In the hand of a subsea arm, a hydraulic piston opens and closes two fingers through this rod, pulling with 19.6 kN to close and pushing with 23.8 kN to open. Measured along the hand's axis from the palm's seat, the cylinder's floor is at −96.5 mm and the piston on it is 16 thick with an M12 thread; the rod leaves through a 16.05 mm bore with a seal, and beyond it a 39 mm hole with its floor at +7 leaves room for whatever grips the fingers' levers. Their round tips, 15 mm across and 20 wide, lie opposite each other 14 to 17 mm off the axis and travel from +24.2 to +47.8. Twenty rods a year work in sea water and must turn with the hand.

Two lever tips swing while the rod slides, so the rod ends in a spool: two 38 mm collars with a groove 15.24 wide between them. The tips roll and slide in it, and one piece drives both fingers alike.

Each tip loads a collar with up to 11.9 kN, up to 10.3 mm outside the 12.6 mm core. Over 20 mm of root and 7.9 mm of thickness that bends it to about 590 MPa. Soft 316 would yield, so the rod is 420, turned, hardened, and ground where it seals. 420 can pit in sea water, which I accept. The groove's inner corners lie right where the collars bend. Sharp ones would raise the 590 MPa about threefold, and hardened steel can crack there, grip by grip. A radius of 1.5 mm holds it to about 1.6 times, or 940 MPa, where hardened 420 yields at some 1,300, and the round tips clear it by 2 mm. That keeps the collars from yielding, but doesn't rule out fatigue: at full force a crack can still start from a pit there, so I'd check these corners with dye penetrant at each overhaul.

The rod is 16 mm thick. Its shoulder lies 104.7 below the groove's middle, which puts the piston on the cylinder's floor when the hand is shut. The M12 end is relieved to 9.4 mm, the weakest section: 19,600 / 69 = 284 MPa.

The part in CadQuery (millimetres):

```python
"""Grip rod. z = 0 is the middle of the groove, which stands 24.2 to 47.8 above the palm's seat; the piston's end points to -z."""

import math
import cadquery as cq

PITCH = {3: 0.5, 4: 0.7, 5: 0.8, 6: 1, 8: 1.25, 10: 1.5, 12: 1.75, 16: 2}  # ISO 261 coarse
SPINDLE_Z = (74, 190)
JAW_BORE = 38
JAW_ROD = 16
JAW_PISTON = 16
JAW_BOTTOM = 93.5
CRANK_AT = (42, 36)
CRANK_LEVER = 28
CRANK_TIP = 7.5
CRANK_SWING = 50
SPOOL_T = 8


def spool_height(swing):
    """Where the spool's groove stands when the cranks have opened by swing."""
    return CRANK_AT[1] + CRANK_LEVER * math.sin(math.radians(swing - CRANK_SWING / 2))


JAW_ROD_L = spool_height(0) + SPINDLE_Z[1] - JAW_BOTTOM - JAW_PISTON


def stud_end(d, z, length):
    """Profile corners (radius, z) of a rod's threaded end, up to its shoulder at z."""
    r, relief = d / 2, (d - 1.5 * PITCH[d]) / 2
    end = z - length
    return [(0, end), (r - 1.2, end), (r, end + 1.2), (r, z - 3.5), (relief, z - 3.5), (relief, z)]


stock = 0

rod, gap, collar = JAW_ROD + stock, CRANK_TIP + 0.12, CRANK_TIP + SPOOL_T

result = (
    cq.Workplane("XZ")
    .polyline(stud_end(12, -JAW_ROD_L, JAW_PISTON - 1))
    .lineTo(rod / 2 - 0.8, -JAW_ROD_L)
    .lineTo(rod / 2, -JAW_ROD_L + 0.8)
    .lineTo(rod / 2, -collar)
    .lineTo(JAW_BORE / 2 - 0.5, -collar)
    .lineTo(JAW_BORE / 2, -collar + 0.5)
    .lineTo(JAW_BORE / 2, -gap)
    .lineTo(12.6 / 2 + 1.5, -gap)
    .tangentArcPoint((-1.5, 1.5))  # rounded where the collars bend
    .lineTo(12.6 / 2, gap - 1.5)
    .tangentArcPoint((1.5, 1.5))
    .lineTo(JAW_BORE / 2, gap)
    .lineTo(JAW_BORE / 2, collar - 0.5)
    .lineTo(JAW_BORE / 2 - 0.5, collar)
    .lineTo(0, collar)
    .close()
    .revolve(360, (0, 0, 0), (0, 1, 0))
)
```
